This plate is one cheek of a rocker that passes a cam's push on to a strong spring. Two identical cheeks stand with their inner faces 47 mm apart; from each inner face it is 10.5 mm outwards to the frame.

Datum is the rocker's pivot, y rearward and z up, with the spring discharged:

- pivot shaft, 9.94 mm, at (0, 0);
- roller stud at (−39.8, −13.3), with a 14.03 mm seat pressed into the cheek. Its roller runs inside, centred 4.2 mm from the inner face, and the cam presses on it 3.3 mm from that face;
- spring pin at (−10.1, −40.8), with a 10.03 mm end pressed in;
- an indicator's leg, 8 mm clear of a nose of 6 mm radius centred at (1.6, 46), which meets it after 11° of swing and pushes it forward.

The rocker swings 28°. At full compression each cheek takes 1,400 N from its roller and passes as much to the spring pin, 12,000 times. All three axes must stay parallel. Quantity: 6,000 a year.

The roller hangs beside the plate, so it tries to tip its stud in the hole. The pivot's hole is too loose to hold the plate against this, so the spring pin's hole takes the same moment. That sets the thickness. At 6 mm the cam presses 6.3 mm from the plate's middle, and the edge pressure is 1,400/(14 × 6) + 6 × 1,400 × 6.3/(14 × 6²) = 122 MPa at the stud and 1,400/(10 × 6) + 6 × 1,400 × 6.3/(10 × 6²) = 170 MPa at the spring pin. At 4 mm the spring pin's would be about 310, too close to yield for a press fit that is loaded 12,000 times. S355 at 6 mm holds it without heat treatment and leaves 4.5 mm to the frame.

The outline is a filled triangle between the three holes, with 6 mm of metal round each. Roller and spring forces then run straight across the plate. A slimmer horn reaches up to the indicator, which loads it lightly. Inside corners are rounded to 4 mm.

The plate is flat, so laser cutting needs no tool of its own. All three holes are reamed in one jig, which keeps the axes parallel and gives the press fits their size.

The part in OpenSCAD (millimetres):

```openscad
// Rocker plate.

$fn = 180;

function polar(radius, angle) = radius * [cos(angle), sin(angle)];

function heading(p) = atan2(p[1], p[0]);

// The point at these distances from a and b, left (1) or right (-1) of the line from a to b.
function meet(a, from_a, b, from_b, hand) =
    let (span = norm(b - a))
    a + polar(from_a, heading(b - a)
        + hand * acos((pow(from_a, 2) + pow(span, 2) - pow(from_b, 2)) / (2 * from_a * span)));

CAMSHAFT = [8, 86];
ROCKER_T = 6;
STUD_SEAT = 14;
CHARGE_PITCH = [28, 48];
ROCKER = [66, 78];
ROCKER_ARM = 42;
HORN = polar(46, 88);
HORN_R = 6;
ROCKER_ROLLER = meet(CAMSHAFT, CHARGE_PITCH[0], ROCKER, ROCKER_ARM, -1);
ROLLER_CHARGED = meet(CAMSHAFT, CHARGE_PITCH[1], ROCKER, ROCKER_ARM, -1);
ROCKER_SWING = heading(ROLLER_CHARGED - ROCKER) - heading(ROCKER_ROLLER - ROCKER);
SPRING_EYE = ROCKER + polar(ROCKER_ARM, -90 - ROCKER_SWING / 2);
PIVOT_D = 10;
eps = 0.01;

module discs(d, spots) {
    for (p = spots)
        translate(p) circle(d = d);
}

// A lever: two round ends, joined by their tangents.
module arm(a, ra, b, rb) {
    hull() {
        translate(a) circle(ra);
        translate(b) circle(rb);
    }
}

// One outline, with its inside corners rounded.
module blended(radius) {
    offset(r = -radius) offset(delta = radius) children();
}

roller = ROCKER_ROLLER - ROCKER;
eye = SPRING_EYE - ROCKER;

module shape() {
    arm([0, 0], 11, roller, 12.5);
    arm(roller, 13, eye, 10.5);
    arm(eye, 11, [0, 0], 10.5);
    arm([0, 0], 9, HORN, HORN_R);
}

// A flat piece on z = 0.
difference() {
    linear_extrude(ROCKER_T)
        blended(4) {
            shape();
            polygon([[0, 0], roller, eye]);
        }
    translate([0, 0, -eps])
        linear_extrude(ROCKER_T + 2 * eps) {
            discs(PIVOT_D, [[0, 0], eye]);
            discs(STUD_SEAT, [roller]);
        }
}
```
